We need the outer skin of a lift-off lid on top of a drone's body. The lid sits on a flat sill; take the sill as z = 0 and the body's centreline as y = 0.

The skin continues the body's outline: 162 mm wide, top 12 mm above the sill, upper corners of 11 mm outside radius. The opening is 130 mm long, between a second lid ahead and a fixed fairing behind. The lid must lift straight up without rubbing on either.

Inside, a flat frame 155.4 mm wide and 3 mm thick lies on the sill, and a cross former stands near each end, with 121 mm clear between the two. The skin is glued to the formers. In flight at 25 m/s, suction reaches about 380 Pa. Weight matters, and five are needed a year.

The skin has one constant section, so it can start as a flat sheet. I use 3 mm rigid foam, cut by laser and formed warm over a simple mould. That costs far less than a moulded shell at five a year.

The section is a flat top, two 11 mm corners and a 1 mm upright at each edge, which stands on the sill. At 3 mm thick the inside is 156 mm wide, so the 155.4 mm frame has 0.3 mm a side at the sill. At its top edge, where the corners curve in, it only just clears.

Thickness follows from the span between formers. A strip 1 mm wide carries 0.00038 x 121² / 8 = 0.7 N mm, and on a modulus of 1.5 mm³ that is about 0.5 MPa. No ribs are needed between the formers.

The skin is 129.4 mm long, 0.3 mm short of the opening at each end, so it lifts out freely.

The model, in build123d:

```python
"""Deck skin. Here the sill is at z = 135 and the body's centreline at x = 0; y runs forward, and the opening spans y = -150 to -20."""

import math
from build123d import *

BALSA = 3
POD_HALF, POD_HEIGHT, POD_END = 81, 147, 150
TOP_RADIUS = 11
SILL = 135
LID_SEAM, LID_GAP = -20, 0.3
LIDS = {"hatch": (LID_SEAM + LID_GAP, POD_END - LID_GAP), "deck": (-POD_END + LID_GAP, LID_SEAM - LID_GAP)}
Y = Vector(0, 1, 0)


def sin(a):
    return math.sin(math.radians(a))


def cos(a):
    return math.cos(math.radians(a))


def run(x, z, heading, *legs):
    """A leg is a straight's length, or an arc's (radius, angle)."""
    path = [(x, z, heading)]
    for leg in legs:
        if isinstance(leg, tuple):
            radius, after = leg[0], heading + leg[1]
            x, z, heading = x + radius * (sin(after) - sin(heading)), z - radius * (cos(after) - cos(heading)), after
        else:
            x, z = x + leg * cos(heading), z + leg * sin(heading)
        path.append((x, z, heading))
    return path


def inset(path, by):
    return [(x - by * sin(h), z + by * cos(h), h) for x, z, h in path]


def edges_of(path):
    return [Edge.make_line(a[:2], b[:2]) if abs(a[2] - b[2]) < 1e-6 else Edge.make_tangent_arc(a[:2], (cos(a[2]), sin(a[2])), b[:2])
            for a, b in zip(path, path[1:])]


def band(path, thick):
    inner = inset(path, thick)
    return Face(Wire([*edges_of(path), *edges_of(inner), *(Edge.make_line(path[k][:2], inner[k][:2]) for k in (0, -1))]))


LID_LEG = POD_HEIGHT - TOP_RADIUS - SILL
LID_PATH = run(POD_HALF, SILL, 90, LID_LEG, (TOP_RADIUS, 90), 2 * (POD_HALF - TOP_RADIUS), (TOP_RADIUS, 90), LID_LEG)


def prism(face, y0, y1, mode=Mode.ADD):
    """Extrudes an (x, z) section along y."""
    extrude(Plane.XZ.offset(-min(y0, y1)) * face, abs(y1 - y0), dir=Y, mode=mode)


with BuildPart() as part:
    prism(band(LID_PATH, BALSA), *LIDS["deck"])

result = part.part
```
